Design the shaft of a servo motor: 2 Nm peak, 3,000 rpm, 5,000 a year. z = 0 is the mounting face, positive toward the rear.
- Output end: 19 h6, plain, z = -35 to 0, with a DIN 332 DS M6 centre hole. Loads: 300 N sideways at z = -17.5, and 100 N lengthwise either way.
- Front bearing 6204 (bore 20), z = 7 to 21, fixed both ways. A snap ring SW 20 × 1.2 goes on from the front.
- Rear bearing 6202 (bore 15), z = 80 to 91, pressed on from the rear.
- Rotor core, bore 22, z = 34 to 69, with a tongue 3 wide that reaches in to 10.2 from the axis. A 2 mm balance ring, bore 22, lies at each end. All are bonded and slide on from the rear.
- A sensor holder with a stem 5.97 × 8 is bonded into the rear end at z = 92.

Bending is greatest at the front bearing's centre: 300 N × 31.5 mm on a 20 mm section gives 12 MPa. The given 19 mm end therefore sets the size, not strength. I take quenched and tempered 42CrMo4, turned, keyway milled, and ground between centres so that all the seats run true to each other.

A collar of 26 mm from z = 21 to 32 is the shoulder for both the front bearing and the first balance ring. Behind it everything gets smaller toward the rear, so the parts slide on in order: a core seat of 21.95 mm, which leaves 0.05 mm for the compound, a 20 mm neck, and the 15 mm journal.

The keyway is 3.1 mm wide with its floor 10.1 mm from the axis. The neck's radius is 10 mm, so the keyway runs out there and the tongues can enter. Undercuts 0.2 mm deep let the grinding wheel reach each shoulder. The journals are ground to k5 and m5. The rear end is reamed to 6 mm, 9.5 mm deep.

Both ends have a 60° cone for the centres. The rear bore's cone is 8 mm across at the mouth and 1.73 mm deep. With only a 0.5 mm, 90° chamfer there, a 60° centre would ride on the bore's edge and the seats might not run true. Behind the cone, the reamed bore still surrounds 6.3 mm of the holder's 8 mm stem. At the front, form DS's protective countersink of 120° opens the mouth to 10.5 mm. Without it the cone would run out at the end face, 9.6 mm across, where a knock could spoil its edge.

The part in FreeCAD (millimetres):

```python
"""Shaft."""

import math
import FreeCAD as App
import Part
from FreeCAD import Vector

LEAD_L, LEAD_R = 1, 0.4
FRONT_BEARING, FRONT_BEARING_Z = (20, 47, 14), 7  # 6204
BORE_RING_Z = FRONT_BEARING_Z + FRONT_BEARING[2]
LAMINATION_T = 0.5
LAMINATIONS = 70
STACK_Z = 34
STACK_L = LAMINATIONS * LAMINATION_T
CORE_BORE = 22
KEY_W, KEY_X, KEY_PLAY = 3, 10.2, 0.1  # a tongue in each lamination, which runs in the shaft's keyway
BALANCE_T = 2
SHAFT_D, SHAFT_OUT = 19, 35
CENTRE = dict(d=6, pitch=1, core=5, tap=16, drill=21, rim=10.5, mouth=9.6, guard=6.4, guard_depth=5)  # rim: form DS's countersink at the end face; mouth: the 60° cone, if it ran on to there
REAR_BEARING, REAR_BEARING_Z = (15, 35, 11), 80  # 6202
JOURNAL_FIT, GLUE_GAP = 0.01, 0.05
COLLAR_D, NECK_D, SHAFT_END, UNDERCUT_W, UNDERCUT = 26, 20, 92, 1.3, 0.2
SNAP_T = 1.2
SNAP_GROOVE_D = 19.2
STEM_D = 6
STEM_L = 8
STEM_MOUTH = 8  # of the 60° cone in which the grinder's centre runs
COLLAR_END = STACK_Z - BALANCE_T
SEAT_END = STACK_Z + STACK_L + BALANCE_T


def lean(height, angle=3):
    return height * math.tan(math.radians(angle))


def section(points):
    """A closed (radius, z) outline to revolve."""
    outline = [Vector(r, 0, z) for r, z in points]
    return Part.Face(Part.makePolygon(outline + outline[:1]))


def band(r0, r1, z0, z1):
    return section([(r0, z0), (r1, z0), (r1, z1), (r0, z1)])


FRONT_JOURNAL, CORE_SEAT, REAR_JOURNAL = FRONT_BEARING[0] + JOURNAL_FIT, CORE_BORE - GLUE_GAP, REAR_BEARING[0] + JOURNAL_FIT
SHAFT_FRONT = [(SHAFT_D / 2 - 0.5, -SHAFT_OUT), (SHAFT_D / 2, 0.5 - SHAFT_OUT), (SHAFT_D / 2, 0), (FRONT_JOURNAL / 2, 1), (FRONT_JOURNAL / 2, BORE_RING_Z), (COLLAR_D / 2 - 0.3, BORE_RING_Z), (COLLAR_D / 2, BORE_RING_Z + 0.3)]
SHAFT_REAR = [(REAR_JOURNAL / 2 - LEAD_R, SHAFT_END), (REAR_JOURNAL / 2, SHAFT_END - LEAD_L), (REAR_JOURNAL / 2, REAR_BEARING_Z), (NECK_D / 2 - 0.3, REAR_BEARING_Z), (NECK_D / 2, REAR_BEARING_Z - 0.3),
              (NECK_D / 2, SEAT_END + 3), (CORE_SEAT / 2, SEAT_END), (CORE_SEAT / 2, COLLAR_END), (COLLAR_D / 2 - 0.3, COLLAR_END), (COLLAR_D / 2, COLLAR_END - 0.3)]
SHAFT_GROOVES = [(SNAP_GROOVE_D / 2, FRONT_BEARING_Z - SNAP_T), (FRONT_JOURNAL / 2 - UNDERCUT, BORE_RING_Z - UNDERCUT_W), (CORE_SEAT / 2 - UNDERCUT, COLLAR_END), (REAR_JOURNAL / 2 - UNDERCUT, REAR_BEARING_Z)]
STEM_REAM, STEM_DRILL, STEM_PILOT = STEM_L + 1.5, STEM_L + 3, STEM_D - 0.2

c, tip = CENTRE, -SHAFT_OUT
cone = (c["mouth"] - c["guard"]) / 2 / math.tan(math.radians(30))
sink = (c["rim"] - c["mouth"]) / 2 / (lean(1, 60) - lean(1, 30))  # the depth at which the 120° countersink meets the cone
centre = [(0, tip + c["drill"] + lean(c["core"] / 2, 20)), (c["core"] / 2, tip + c["drill"]), (c["core"] / 2, tip + c["tap"]), (c["d"] / 2, tip + c["tap"]), (c["d"] / 2, tip + c["guard_depth"]),
          (c["guard"] / 2, tip + c["guard_depth"]), (c["guard"] / 2, tip + cone), (c["mouth"] / 2 - lean(sink, 30), tip + sink), (c["rim"] / 2, tip)]
stem = [(STEM_MOUTH / 2, SHAFT_END), (STEM_D / 2, SHAFT_END - lean((STEM_MOUTH - STEM_D) / 2, 60)), (STEM_D / 2, SHAFT_END - STEM_REAM), (STEM_PILOT / 2, SHAFT_END - STEM_REAM), (STEM_PILOT / 2, SHAFT_END - STEM_DRILL),
        (0, SHAFT_END - STEM_DRILL - lean(STEM_PILOT / 2, 20))]

p = section([*centre, *SHAFT_FRONT, *SHAFT_REAR[::-1], *stem]).revolve(Vector(0, 0, 0), Vector(0, 0, 1), 360)
for radius, z in SHAFT_GROOVES:
    p = p.cut(band(radius, radius + 1, z, z + UNDERCUT_W).revolve(Vector(0, 0, 0), Vector(0, 0, 1), 360))

# the keyway runs out at the neck
x, w = KEY_X - KEY_PLAY, (KEY_W + KEY_PLAY) / 2
end = Part.Arc(Vector(x, -w, STACK_Z), Vector(x, 0, STACK_Z - w), Vector(x, w, STACK_Z)).toShape()
sides = Part.makePolygon([Vector(x, w, STACK_Z), Vector(x, w, REAR_BEARING_Z), Vector(x, -w, REAR_BEARING_Z), Vector(x, -w, STACK_Z)])
keyway = Part.Face(Part.Wire([end, *sides.Edges])).extrude(Vector(2, 0, 0))

result = p.cut(keyway).removeSplitter()
Part.show(result)
```
